- Needed: 1,000,000 a year, ten in each motorised kit car.
- It stays where a child pushes it on a cross axle (4.7 mm over the tips, 1.86 mm arms) and keeps shafts from sliding sideways.
- It sits in gaps of about 8.2 mm between beams and runs lightly against their faces. Each axle hole there has a recess 6.2 mm wide.
- In two places it must also lock a studded plate to the axle. The axle passes midway between four studs, 4.83 mm wide on an 8 mm square, and the torque reaches 46 mN m if the mechanism jams.
- It is used dry, in room air, and is pushed on and pulled off many times by hand.

The gap sets the length: 7.8 mm leaves 0.4 mm of play, and still over 0.3 mm once the PA6 has swollen. The flanges are 7.4 mm across, so they span the 6.2 mm recess and bear on the beam's face outside it.

PA6 slides well on ABS and survives repeated fitting. It swells in room air, so the cross bore is moulded 4.64 mm over the tips. After conditioning it grips the axle by 0.02 to 0.04 mm. A 1.2 mm slit through the 6.2 mm waist lets the bore spring, while the two flanges are not slit.

Four notches in one flange fit between the plate's studs with 0.02 mm of grip as moulded. Swelling moves them outward too, so after conditioning they grip each stud by 0.03 to 0.05 mm, which is more than meant. Before the mould is cut, their radius should go from 2.395 to 2.415 mm, which brings the grip in use to 0.01 to 0.03 mm. They bear on the studs at a slant, with a lever of at most 2.6 mm, so 46 mN m puts at least 4.4 N on each stud. The flanks of the cross carry the same torque into the axle.

Injection moulding uses two slides, which form the waist and the slit together.

CAD program (build123d, mm):

```python
"""Bush."""

from build123d import *

STANDING = (Align.CENTER, Align.CENTER, Align.MIN)
PITCH = 8
GAP = 0.1  # each piece stands this far inside its grid cell
GRIP = 0.02  # interference of what a hand slides along an axle, as the system's pieces hold +-0.01
STUD_D = 4.83  # the system's stud, as tight in its socket as a hand can press and part
UNIT = PITCH - 2 * GAP
AXLE_D = 4.7
AXLE_ARM = 1.86
CROSS_D = AXLE_D - GRIP  # the system's cross bore grips an axle's tips only
CROSS_ARM = AXLE_ARM + GRIP  # its flanks are free, and carry the torque
SWELL = 0.04  # the most that a cross bore in PA6 opens in room air
PA6_CROSS_D = CROSS_D - SWELL  # as moulded; these pieces are conditioned before they are bagged
HUB_D = 7.4
WAIST_D = 6.2
BUSH_FLANGE = 1.4
LEAD_IN = 0.3
SLEEVE_SLIT_W = 1.2


def cross(across, arm):
    """Section of a cross axle or of its bore."""
    with BuildSketch() as section:
        Rectangle(across + 1, arm)
        Rectangle(arm, across + 1)
        Circle(across / 2, mode=Mode.INTERSECT)
    return section.sketch


def cross_bore(length, tips=CROSS_D):
    """A cross bore along z, about z = 0, with a lead-in at each mouth."""
    with BuildPart() as bore:
        extrude(cross(tips, CROSS_ARM), amount=length / 2, both=True)
        with Locations((0, 0, length / 2 - LEAD_IN), Location((0, 0, LEAD_IN - length / 2), (180, 0, 0))):
            Cone(1.4, 1.4 + LEAD_IN, LEAD_IN, align=STANDING)
    return bore.part


with BuildPart() as part:
    Cylinder(WAIST_D / 2, UNIT)
    with Locations(*((0, 0, side * (UNIT - BUSH_FLANGE) / 2) for side in (-1, 1))):
        Cylinder(HUB_D / 2, BUSH_FLANGE)
    add(cross_bore(UNIT, PA6_CROSS_D), mode=Mode.SUBTRACT)
    Box(SLEEVE_SLIT_W, HUB_D, UNIT - 2 * BUSH_FLANGE, mode=Mode.SUBTRACT)
    with Locations((0, 0, UNIT / 2)), PolarLocations(PITCH / 2**0.5, 4, 45):  # four notches grip between the studs of a plate, and key it to the axle
        Cylinder(STUD_D / 2 - GRIP, 2 * BUSH_FLANGE, mode=Mode.SUBTRACT)

result = part.part
```
